When our truck docks to charge, two sprung contacts on the post press against its nose. I need the conductor that each of them touches. It carries 35 A for up to two hours at a time.

It lies on an insulating block, 132 wide and 20 thick, which can be drilled and tapped for it. Take the conductor's own centre as datum. The post's contact is 60 wide and 12 high, and may land 30 to either side and 3 up or down. It may slide while it presses, so nothing may stand proud.

Behind the centre a brass sleeve, 12 outside and 6.6 inside, brings the current through the block; an M6 screw will press you against it. Two screws that hold the block to the chassis sit 52 to either side and 28 below the centre, with washers 10 across. Keep 12 clear of those. The other conductor is centred 56 below.

Two per truck, 600 a year.

The contact can touch anywhere within ±60 by ±9, so I make the strip 128 x 26. Brass C260 conducts well, doesn't rust, and stands the rubbing. With 130 mm² of section, 35 A is only 0.27 A/mm², so heat isn't what sets the thickness.

The screws set it. All heads must lie flush, and the M6 countersink is 3.5 deep. At 5 thick, 1.5 mm remains under it to press on the sleeve. Two more countersunk screws, M5 at 48 either side, hold the ends to the block.

A straight lower edge would pass the chassis screws' washers at 10 mm. Two shallow scallops, 18 in radius about those screws, bring that to 13. They reach only to 10 below the centre, so the contact still lands on metal. The outline is laser-cut, then the holes are drilled and countersunk.

The model, in CadQuery:

```python
"""Contact strip."""

import cadquery as cq

SIDES = (-1, 1)  # right, left
CLEAR = {3: 3.4, 4: 4.5, 5: 5.5, 6: 6.6, 8: 9, 10: 11, 12: 13.5}
CONTACT_SCREW = 52
CONTACT_SCREWS = [(s * CONTACT_SCREW, 0) for s in SIDES]  # their heads stay under the strips' faces, clear of the charger's shoes
STRIP_L, STRIP_H, STRIP_T, STRIP_Z, STRIP_SCREW, STRIP_SCALLOP = 128, 26, 5, 28, 48, 18


def shifted(points, by):
    return [(x + by[0], y + by[1]) for x, y in points]


def sunk(body, d, points, z):
    """Holes for ISO 10642 heads in the face at z."""
    return (
        body.faces(">Z")
        .workplane(origin=(0, 0, z))
        .pushPoints(points)
        .cskHole(CLEAR[d], 2 * 1.13 * d, 90)
    )


scallops = (
    cq.Workplane("XY")
    .pushPoints(shifted(CONTACT_SCREWS, (0, -STRIP_Z)))
    .circle(STRIP_SCALLOP)
    .extrude(STRIP_T)
)

strip = cq.Workplane("XY").box(STRIP_L, STRIP_H, STRIP_T, centered=(True, True, False)).cut(scallops)
strip = sunk(strip, 5, [(s * STRIP_SCREW, 0) for s in SIDES], STRIP_T)
strip = sunk(strip, 6, [(0, 0)], STRIP_T)

result = strip
```
